A fork gripper carries bags on seven tines that hang from a plate. Lower down, this bar ties the tines together and takes their push.

Positions are sideways from the bar's middle, all at one height:
- Tines, 15 mm thick, at 0, ±100, ±200 and ±300 mm. Each has a 4.5 mm hole for a screw.
- Two uprights of 30 mm slotted profile, with slots for M6 nuts, at ±275 mm. They are the bar's only supports against the tines' push.
- Two diagonal braces with 6.6 mm holes end at ±50 mm, on the uprights' side.
- Exactly 12 mm lies between the uprights' faces and the tines.
- Each tine pushes the bar toward the uprights with 210 N at every bag, for many millions of bags.
- Dusty hall. Every kilogram comes off the payload.

Yearly number: 120.

The gap fixes the thickness at 12 mm, in the very direction in which the bar bends. Seven pushes of 210 N over a span of 550 mm give 76 N m in the middle. With a height of 30 mm, less the 4 mm thread there, that is 76,000 / (26 × 12² / 6) = 122 MPa, and about the same at the braces' threads.

Aluminium would bear it once, but not with confidence over many millions of bags. So the bar is C45 steel, at 1.7 kg.

It is 622 mm long, just past the outer tines. A laser cuts the blank. Seven M4 and two M6 threads are tapped straight through for tines and braces, so no nuts are needed, and two 6.6 mm holes pass the screws into the uprights' slots. The edges are broken, and zinc protects the steel.

The model, in build123d:

```python
"""Fork bar: x runs sideways from its middle, y up, with the bar's middle at y = -440. The uprights meet it at z = 0, the tines at z = 12."""

import math
from collections import namedtuple
from build123d import *

def polar(r, angle, about=(0, 0)):
    return about[0] + r * math.cos(math.radians(angle)), about[1] + r * math.sin(math.radians(angle))


def corners(x, y, about=(0, 0)):
    return [(about[0] + i * x, about[1] + j * y) for i, j in ((1, 1), (-1, 1), (-1, -1), (1, -1))]


CENTRE = [(0, 0)]
SIDES = (1, -1)
PITCH = {3: 0.5, 4: 0.7, 5: 0.8, 6: 1, 8: 1.25, 10: 1.5, 12: 1.75, 16: 2, 20: 2.5, 24: 3}
CLEAR = {3: 3.4, 4: 4.5, 5: 5.5, 6: 6.6, 8: 9, 10: 11, 12: 13.5, 16: 17.5, 24: 26}
HEAD_T = 12
LOW_BAR_Z = -440
TINES_Y = range(-300, 301, 100)
UPRIGHT_Y = 275
BRACE_ENDS = ((222, -222), (50, LOW_BAR_Z))
UP = Plane((0, 0, 0), (1, 0, 0), (0, 1, 0))  # x along X, y along -Z, normal along Y
FACES = {"X": Plane.YZ, "Y": UP, "Z": Plane.XY}
CUT = Mode.SUBTRACT
Cut = namedtuple("Cut", "side level at kind d depth pitch", defaults=[None])


def outline(points, plane=Plane.XY, bevel=False):
    """A face from corners (x, y) or (x, y, radius); with bevel, chamfers take the place of the radii."""
    spots, ends, edges = [Vector(*p[:2]) for p in points], [], []
    for k, p in enumerate(points):
        here = spots[k]
        a, b = (spots[k - 1] - here).normalized(), (spots[(k + 1) % len(spots)] - here).normalized()
        r, half = p[2] if len(p) > 2 else 0, math.radians(a.get_angle(b)) / 2
        back = r / math.tan(half)
        ends.append((here + a * back, here + (a + b).normalized() * (r / math.sin(half) - r) if r else None, here + b * back))
    for k, (start, middle, end) in enumerate(ends):
        if middle is not None:
            edges.append(Edge.make_line(start, end) if bevel else Edge.make_three_point_arc(start, middle, end))
        if (ends[(k + 1) % len(ends)][0] - end).length > 1e-4:
            edges.append(Edge.make_line(end, ends[(k + 1) % len(ends)][0]))
    return plane * Face(Wire(edges))


def oblong(length, width, r=0, about=(0, 0), slant=0):
    return [(*polar(math.hypot(x, y), math.degrees(math.atan2(y, x)) + slant, about), r) for x, y in corners(length / 2, width / 2)]


def prism(points, z0, z1, plane=Plane.XY, mode=Mode.ADD):
    extrude(outline(points, plane.offset(z0)), abs(z1 - z0), dir=plane.z_dir * math.copysign(1, z1 - z0), mode=mode)


def rounds(d, z0, z1, at=CENTRE, plane=Plane.XY, mode=Mode.ADD):
    add([plane * Pos(*p, min(z0, z1)) * Solid.make_cylinder(d / 2, abs(z1 - z0)) for p in at], mode=mode)


def spun(profile):
    return Solid.revolve(outline(profile, Plane.XZ, bevel=True), 360, Axis.Z)


def hole_profile(cut):
    r, deep = cut.d / 2, cut.depth
    if cut.kind == "tap":  # the drill goes three pitches past the thread
        pitch = cut.pitch or PITCH[cut.d]
        core, drilled = r - pitch / 2, deep + 3 * pitch
        return [(0, 0), (r, 0), (r, deep), (core, deep), (core, drilled), (0, drilled + core * math.tan(math.radians(20)))]
    if cut.kind in ("bore", "ream"):  # H7, with a lead-in
        lead = 0.8 if cut.kind == "bore" else 0.4
        return [(0, 0), (r + lead, 0), (r, lead), (r, deep), (0, deep)]
    return [(0, 0), (r, 0), (r, deep), (0, deep + 0.6 * r * (cut.kind == "drill"))]


def machine(cuts):
    holes = []
    for cut in cuts:
        hole = spun([(r, cut.level + (z if cut.side[0] == "-" else -z)) for r, z in hole_profile(cut)])
        holes += [FACES[cut.side[1]] * Pos(*p) * hole for p in cut.at]
    if holes:
        add(holes, mode=CUT)


def band(half, low, high, r=3):
    return oblong(2 * half, high - low, r, (0, (low + high) / 2))


def pair(y, z):
    return [(s * y, z) for s in SIDES]


FORK_BAR_CUTS = [Cut("+Z", HEAD_T, [(y, LOW_BAR_Z) for y in TINES_Y], "tap", 4, HEAD_T + 2), Cut("+Z", HEAD_T, pair(*BRACE_ENDS[1]), "tap", 6, HEAD_T + 2),
                 Cut("+Z", HEAD_T, pair(UPRIGHT_Y, LOW_BAR_Z), "drill", CLEAR[6], HEAD_T + 1)]
points = band(TINES_Y[-1] + 11, LOW_BAR_Z - 15, LOW_BAR_Z + 15)
thickness = HEAD_T
holes = ()
windows = ()
cuts = FORK_BAR_CUTS

with BuildPart() as p:
    prism(points, 0, thickness)
    for d, at in holes:
        rounds(d, 0, thickness, at, mode=CUT)
    for window in windows:
        prism(window, 0, thickness, mode=CUT)
    machine(cuts)

result = p.part
```
